- What it does: grips smooth cartons, panes and warm mouldings by vacuum, and lifts them by folding up.
- Rating: 39 N at −60 kPa, stroke 13.5 mm, slopes up to 10°.
- Upper neighbour: a fitting with a shank 6.8 mm across and 6 mm long under its collar, then a head 9 mm across and 2 mm thick. The cup goes on by hand and carries its full load on the head.
- Round the neck: a hard ring with an 18.4 mm bore, from 2.6 to 6 mm below the collar. Its bore opens downwards to 20.2 mm. It is pushed over the top of the neck once and then stays.
- Heat: 120 °C at the work for 10 s.
- Space: 54 mm across and 34 mm high, shut or open.
- Yearly need: 20,000.

The load on the head is the hard part. The head bears on about 24 mm² of rubber, at 39 / 24 = 1.6 MPa, so the gripping rib must lie inside the ring. The 6.5 mm rib does, about 4 to 6 mm below the top, with a 9 mm relief under it for the head. The neck is 18.6 mm, a light squeeze in the ring, and the 19.5 mm flange folds in by 0.55 mm a side as the ring goes on.

The cup is compression moulded in silicone of 50 Shore A, for the heat and the stretch. Its 41 mm lip seals 39 mm, where the rating needs 29 mm.

The stroke ends on four cleats that run out into the upper cone. They land on the shut waist 2.6 mm above the work, about two 1.2 mm walls, and so hang down to 16.1 mm above the lip face. Air passes through 7 mm gaps between them.

The part in CadQuery (millimetres):

```python
"""Cup 40. The face of its lip is on z = 0, and the fitting's collar rests on its top, at z = 30."""

import math
import cadquery as cq

LIPS = {
    5: dict(d=5.6, edge=0.35, land=0.35),
    8: dict(d=10.5, edge=0.4, land=0.4),
    10: dict(d=10.8, edge=0.4, land=0.8),
    15: dict(d=15.6, edge=0.5, land=0.5),
    20: dict(d=21.4, edge=0.5, land=0.6),
    30: dict(d=34.4, edge=0.6, land=0.8),
    40: dict(d=41, edge=0.7, land=1),
    50: dict(d=53, edge=1.1, land=1),
    75: dict(d=78.5, edge=0.9, land=2.5),
}
WAISTS = {
    5: dict(d=2.2, z=1.2, bend=0.2, wall=0.45),
    8: dict(d=3.8, z=1.6, bend=0.3, wall=0.55),
    10: dict(d=4.2, z=1.9, bend=0.3, wall=0.55),
    15: dict(d=7, z=2.6, bend=0.5, wall=0.7),
    20: dict(d=11, z=3.1, bend=0.6, wall=0.8),
    30: dict(d=17, z=4.8, bend=1, wall=1.1),
    40: dict(d=23, z=3.9, bend=1, wall=1.2),
    50: dict(d=32, z=5.2, bend=1.5, wall=1.4),
    75: dict(d=57, z=6.5, bend=2, wall=2.4),
}
BANDS = {
    5: dict(d=6, bottom=2.3, top=2.9, under=0, over=0, edge=0.5, root=0, foot=0),
    8: dict(d=11, bottom=3.4, top=4.2, under=0, over=0, edge=0.6, root=0, foot=0),
    10: dict(d=11.1, bottom=4.1, top=4.9, under=0, over=0, edge=0.6, root=0, foot=0),
    15: dict(d=17.9, bottom=5.8, top=7.2, under=0.5, over=0.5, edge=0.2, root=0.7, foot=0.5),
    20: dict(d=23, bottom=7, top=9, under=1, over=0.5, edge=0.2, root=1, foot=0.4),
    30: dict(d=36, bottom=10.8, top=14, under=1.7, over=1.5, edge=0.3, root=1.5, foot=0.8),
    40: dict(d=45, bottom=8.5, top=11.5, under=2, over=0.6, edge=0.3, root=2, foot=0.7),
    50: dict(d=58.5, bottom=12.6, top=16.7, under=3.8, over=4.3, edge=0.3, root=2, foot=2),
    75: dict(d=83, bottom=13, top=17.2, under=2.8, over=3, edge=0.3, root=2.5, foot=1.2),
}
CONES = {
    5: dict(d=4.1, z=4, blend=0.3, collar=10.2, edge=0.5),
    8: dict(d=6.2, z=7, blend=0.4, collar=12, edge=0.5),
    10: dict(d=9, z=6.4, blend=0.4, collar=17, edge=0.6),
    15: dict(d=9.4, z=12.2, blend=0.6, collar=21.7, edge=0.3),
    20: dict(d=15.2, z=15.4, blend=0, collar=15.4, edge=0),
    30: dict(d=24.6, z=20, blend=0.3, collar=23.8, edge=1.2),
    40: dict(d=23.6, z=20.7, blend=1.5, collar=24, edge=0.3),
    50: dict(d=32, z=24.7, blend=4, collar=27.6, edge=0.3),
    75: dict(d=58, z=29.5, blend=0, collar=29.5, edge=0),
}
CHAMBERS = {
    5: dict(crest=5.3, crest_z=2.6, r=0.2, roof=2.2, roof_z=4.3),
    8: dict(crest=10, crest_z=3.8, r=0.4, roof=2.6, roof_z=8.1),
    10: dict(crest=10.2, crest_z=4.4, r=0.4, roof=4.6, roof_z=8.5),
    15: dict(crest=15.9, crest_z=6.3, r=0.5, roof=4.6, roof_z=13.6),
    20: dict(crest=20.6, crest_z=7.9, r=0.6, roof=14.4, roof_z=14),
    30: dict(crest=32, crest_z=12, r=1, roof=18.5, roof_z=21.5),
    40: dict(crest=41.6, crest_z=10.1, r=1, roof=16, roof_z=22),
    50: dict(crest=49.6, crest_z=13.9, r=1.2, roof=24, roof_z=25.2),
    75: dict(crest=73.6, crest_z=14.7, r=2, roof=54, roof_z=27.5),
}
STROKES = {5: 1.5, 8: 3.5, 10: 4.5, 15: 6.5, 20: 10, 30: 15, 40: 13.5, 50: 19, 75: 22}
VENT_RIB_SPAN = (0.3, 0.85)  # of the way from waist to band; it keeps the shut fold from clinging
PUSH_ON_BORES = {5: dict(d=1.8, length=2), 8: dict(d=2, length=2), 10: dict(d=3.6, length=3), 15: dict(d=3.8, length=3)}
RING_20 = dict(d=15, height=2.9, bore=13.2, funnel=14.4, edge=0.2)
RING_30_40 = dict(d=21.2, height=3.4, bore=18.4, funnel=20.2, edge=0.4)  # sizes 30 and 40 share their fitting, and so one ring
RING_50 = dict(d=28.2, height=5.4, bore=25.2, funnel=27, edge=0.4)
RING_GRIP = 0.2  # the neck is moulded so much larger than the ring's bore
BORE_20 = dict(mouth=7, depth=1.4, rib=5)
BORE_30_40 = dict(mouth=9, depth=1.8, rib=6.5)
BORE_50 = dict(mouth=12.5, depth=2.6, rib=10)
TAPER_ANGLE = 30
BORE_EDGE = 0.3  # on the mouth, and on the rib's lower edge and root
NECKS = {
    20: dict(ring=RING_20, bore=BORE_20, flange=14.4, thick=1.9, edge=0.5, mark=0, root=0.5),
    30: dict(ring=RING_30_40, bore=BORE_30_40, flange=20, thick=2.3, edge=0.4, mark=15, root=0.8),
    40: dict(ring=RING_30_40, bore=BORE_30_40, flange=19.5, thick=2.6, edge=0.4, mark=0, root=0.8),
    50: dict(ring=RING_50, bore=BORE_50, flange=26.8, thick=3.5, edge=0.4, mark=20, root=1),
}
MARK_DEPTH = 0.15
CLEATS = {
    20: dict(d=4, circle=12.2, lands=2.4),
    30: dict(d=5.6, circle=18, lands=3.2),
    40: dict(d=7.4, circle=20.4, lands=2.6),
    50: dict(d=6.5, circle=21.5, lands=0),
}
CLEAT_COUNT = 4
CLEAT_EDGE = 0.5
CLEAT_ROOT = 0.5  # all round each cleat, where it runs into roof or cone
RIM_HEIGHT = 5


def arc_section(arc, points):
    """A section bounded by an arc and by the lines from its end, through the points, back to its start."""
    lines = cq.Wire.makePolygon([arc[2], *[cq.Vector(point) for point in points], arc[0]])
    return cq.Sketch().face(cq.Wire.assembleEdges([cq.Edge.makeThreePointArc(*arc), *lines.Edges()]))


def round_corner(sketch, point, radius):
    """Rounds the corner of a section that lies at (radius, height) point."""
    if radius:
        sketch.vertices(cq.selectors.NearestToPointSelector((*point, 0))).fillet(radius).reset()


def round_edge(part, diameter, z):
    """The edge of that diameter that runs round a part's axis at height z."""
    return part.edges("%CIRCLE").filter(
        lambda edge: abs(2 * edge.radius() - diameter) < 0.001 and (edge.Center() - cq.Vector(0, 0, z)).Length < 0.001
    )


def lies_on(edge, shape):
    return all(shape.distance(cq.Vertex.makeVertex(*edge.positionAt(share).toTuple())) < 0.001 for share in (0.1, 0.5, 0.9))


def waist_arc(size, radius, below, above):
    """Three points of the arc round the waist that runs tangent into the lip, from below, and into the lower cone, to above."""
    waist = WAISTS[size]
    centre = cq.Vector(waist["d"] / 2 + waist["wall"] + waist["bend"], waist["z"])

    def touch(point, side):
        way = cq.Vector(point) - centre
        angle = math.atan2(way.y, way.x) + side * math.acos(radius / way.Length)
        return centre + cq.Vector(math.cos(angle), math.sin(angle)) * radius

    return touch(below, -1), centre - cq.Vector(radius, 0), touch(above, 1)


def bellows_body(size):
    """The outside of lip, waist, band, upper cone and collar, as a full body."""
    lip, waist, band, cone = LIPS[size], WAISTS[size], BANDS[size], CONES[size]
    lip_top, root = (lip["d"] / 2, lip["edge"]), (band["d"] / 2 - band["under"], band["bottom"])
    band_corners = [(band["d"] / 2, band["bottom"]), (band["d"] / 2, band["top"])]
    cone_foot = (band["d"] / 2 - band["over"], band["top"])
    cone_top, collar_top = (cone["d"] / 2, cone["z"]), (cone["d"] / 2, cone["collar"])
    groove = waist_arc(size, waist["bend"], lip_top, root)
    flank = list(dict.fromkeys([root, *band_corners, cone_foot, cone_top, collar_top]))  # a ledge or collar may be nil
    section = arc_section(groove, [*flank, (0, cone["collar"]), (0, 0), (lip["d"] / 2, 0), lip_top])
    for corner in band_corners:
        round_corner(section, corner, band["edge"])
    round_corner(section, root, band["root"])
    round_corner(section, cone_foot, band["foot"])
    round_corner(section, cone_top, cone["blend"])
    round_corner(section, collar_top, cone["edge"])
    bellows = cq.Workplane("XZ").placeSketch(section).revolve()
    # Vent ribs down the lower cone, left and right
    start, end = (groove[2] + (cq.Vector(root) - groove[2]) * share for share in VENT_RIB_SPAN)
    for side in (-1, 1):
        slope = cq.Vector(side * (end - start).x, 0, (end - start).y)
        rib = (
            cq.Workplane(cq.Plane(origin=(side * start.x, 0, start.y), normal=slope))
            .circle(waist["wall"] / 2)
            .extrude(slope.Length)
            .edges("%CIRCLE")
            .fillet(waist["wall"] / 4)
        )
        bellows = bellows.union(rib)
    return bellows


def chamber_body(size):
    """The air inside lip and fold, up to the roof and round the cleats."""
    lip, waist, room = LIPS[size], WAISTS[size], CHAMBERS[size]
    land = (lip["d"] / 2 - lip["land"], 0)
    crest, eaves = (room["crest"] / 2, room["crest_z"]), (room["roof"] / 2, room["roof_z"])
    throat = waist_arc(size, waist["bend"] + waist["wall"], land, crest)
    section = arc_section(throat, [crest, eaves, (0, room["roof_z"]), (0, 0), land])
    round_corner(section, crest, room["r"])
    if size not in PUSH_ON_BORES:
        round_corner(section, eaves, room["r"])
    chamber = cq.Workplane("XZ").placeSketch(section).revolve()
    if size in CLEATS:
        cleat, ceiling = CLEATS[size], chamber.shells().val()
        d, circle = cleat["d"], cleat["circle"]
        cleats = cq.Workplane("XY", origin=(0, 0, STROKES[size] + cleat["lands"]))
        if cleat["lands"]:
            cleats = cleats.polarArray((circle + d) / 2, 180 / CLEAT_COUNT, 360, CLEAT_COUNT).slot2D(2 * d, d)
        else:
            cleats = cleats.polarArray(circle / 2, 180 / CLEAT_COUNT, 360, CLEAT_COUNT).circle(d / 2)
        cleats = cleats.extrude(room["roof_z"]).faces("<Z").edges().fillet(CLEAT_EDGE)
        chamber = (
            chamber.cut(cleats)
            .edges()
            .filter(lambda edge: lies_on(edge, ceiling) and lies_on(edge, cleats.val()))
            .fillet(CLEAT_ROOT)
        )
    return chamber


def height(size):
    """From the face of the lip to the top."""
    if size in NECKS:
        return CONES[size]["collar"] + NECKS[size]["ring"]["height"] + NECKS[size]["thick"]
    return CONES[size]["collar"] + (0 if size in PUSH_ON_BORES else RIM_HEIGHT)


def lead_length(wide, narrow, angle):
    """How high a lead-in from one diameter to the other is."""
    return (wide - narrow) / 2 / math.tan(math.radians(angle))


size = 40

neck, shoulder, top = NECKS[size], CONES[size]["collar"], height(size)
ring, bore = neck["ring"], neck["bore"]
core, eave = (ring["bore"] + RING_GRIP) / 2, shoulder + ring["height"]
mouth, rib, taper_top = bore["mouth"] / 2, bore["rib"] / 2, top - bore["depth"]
flange, roof_z = neck["flange"] / 2, CHAMBERS[size]["roof_z"]
bellows, chamber = bellows_body(size), chamber_body(size)

# Groove and flange
section = cq.Sketch().polygon([
    (0, shoulder), (core, shoulder), (core, eave), (flange, eave), (flange, top), (0, top), (0, shoulder),
])
round_corner(section, (core, eave), ring["edge"])
round_corner(section, (flange, top), neck["edge"])
cup = bellows.union(cq.Workplane("XZ").placeSketch(section).revolve())
cup = round_edge(cup, 2 * core, shoulder).fillet(neck["root"])
cup = cup.cut(chamber)

# Mouth, taper, rib and relief
section = cq.Sketch().polygon([
    (0, roof_z), (mouth, roof_z), (mouth, shoulder), (rib, shoulder),
    (rib, taper_top - lead_length(bore["mouth"], bore["rib"], TAPER_ANGLE)), (mouth, taper_top), (mouth, top), (0, top),
    (0, roof_z),
])
round_corner(section, (mouth, shoulder), BORE_EDGE)
round_corner(section, (rib, shoulder), BORE_EDGE)
cup = cup.cut(cq.Workplane("XZ").placeSketch(section).revolve())
if neck["mark"]:
    cup = cup.cut(cq.Workplane("XY", origin=(0, 0, top)).circle(neck["mark"] / 2).extrude(-MARK_DEPTH))
cup = round_edge(cup, bore["mouth"], top).fillet(BORE_EDGE)

result = cup
```
